Three small solenoids release the latches of an outdoor breaker. Each needs a former that carries its winding and insulates it from the steel yoke.

- Yoke: a bent U, with 48 mm between its legs. Its back lies 18.5 mm from the coil's axis, and the inside bends have a radius of 2.5 mm.
- Core: a brass tube, 17 mm outside, reaches through most of the former, on the same axis.
- Winding: either 7,300 turns of 0.18 mm wire for 220 V, or 480 turns of 0.75 mm wire for 5 A. One former must suit both, wound up to 34.5 mm diameter.
- Current flows only for the moment of release.
- It must not feed a fire.
- Sealed housing with dry gas, in outdoor temperatures.
- 3,600 a year.

Copper needs most of the space, so the walls are thin. The thick wire takes 480 x 0.75² = 270 mm², counted as squares and without enamel. Between a 19.5 mm tube and the 34.5 mm limit there is 7.5 x 44.7 = 335 mm², which leaves little to give away.

Glass-filled PBT of grade V0 moulds such walls, insulates, and goes out by itself. The cheeks are 1.4 mm thick where the rim's chamfer starts and 0.7 mm at the edge, and the tube's wall is 1.2 mm at the middle.

The former is 47.6 mm long, for 0.2 mm of play at each leg, and 35 mm across, which leaves 1 mm to the yoke's back. The rims have a chamfer, 2 mm across the end face and 0.6 mm deep at the rim. A sharp rim would run into the yoke's bends. A chamfer of 0.6 mm both ways is too small: it clears the bends by only 0.03 mm with the former centred, and runs into them long before the 0.2 mm of play is used up. The wide one clears the bends by 0.08 mm even with the former against a leg.

The bore is narrowest at mid-length, 17.1 mm, and opens to 17.6 mm at both ends, so that cores can be drawn out either way. The cheeks' inner faces have draft too, and a 0.5 mm radius where they meet the tube.

CAD program (FreeCAD, mm):

```python
"""Coil bobbin."""

import math

import FreeCAD as App
import Part
from FreeCAD import Vector

YOKE_LONG = 56
YOKE_T = 4
YOKE_BORE = 17
BOBBIN_D, BOBBIN_TUBE, BOBBIN_CHEEK, BOBBIN_EDGE, BOBBIN_DRAFT, BOBBIN_HALF = 35, 19.5, 1.3, 0.6, 0.25, YOKE_LONG / 2 - YOKE_T - 0.2
BOBBIN_EDGE_WIDE = 2  # the rim's chamfer across the end face; at the rim it is BOBBIN_EDGE deep


def outline(*points):
    """A polygon of (radius, z) points; a third number rounds that corner."""
    corners = [Vector(p[0], 0, p[1]) for p in points]
    rounds = []
    for i, p in enumerate(points):
        corner = corners[i]
        if len(p) == 3:
            before = (corners[i - 1] - corner).normalize()
            after = (corners[(i + 1) % len(corners)] - corner).normalize()
            half = before.getAngle(after) / 2
            start = corner + before * (p[2] / math.tan(half))
            middle = corner + (before + after).normalize() * (p[2] / math.sin(half) - p[2])
            end = corner + after * (p[2] / math.tan(half))
            rounds.append((start, middle, end))
        else:
            rounds.append((corner, corner, corner))
    edges = []
    for i, p in enumerate(points):
        start, middle, end = rounds[i]
        edges.append(Part.LineSegment(rounds[i - 1][2], start).toShape())
        if len(p) == 3:
            edges.append(Part.Arc(start, middle, end).toShape())
    return Part.Face(Part.Wire(edges))


def turn(*points):
    """Revolves (radius, z) points about z."""
    return outline(*points).revolve(Vector(0, 0, 0), Vector(0, 0, 1), 360)


def winding_room(radius):
    """Between the bobbin's drafted cheeks, from its tube out to a radius."""
    tube, root = BOBBIN_TUBE / 2, BOBBIN_HALF - BOBBIN_CHEEK - BOBBIN_DRAFT
    rim = root + BOBBIN_DRAFT * (radius - tube) / (BOBBIN_D / 2 - tube)
    return [(radius, -rim), (tube, -root, 0.5), (tube, root, 0.5), (radius, rim)]


r, waist = BOBBIN_D / 2, YOKE_BORE / 2 + 0.05
cheek = [(r, BOBBIN_HALF - BOBBIN_EDGE), (r - BOBBIN_EDGE_WIDE, BOBBIN_HALF), (waist + BOBBIN_DRAFT, BOBBIN_HALF)]  # its chamfer clears the yoke's bend, even with the bobbin against a leg
part = turn((waist, 0), *[(x, -z) for x, z in cheek[::-1]], *winding_room(r), *cheek)

result = part
Part.show(result)
```
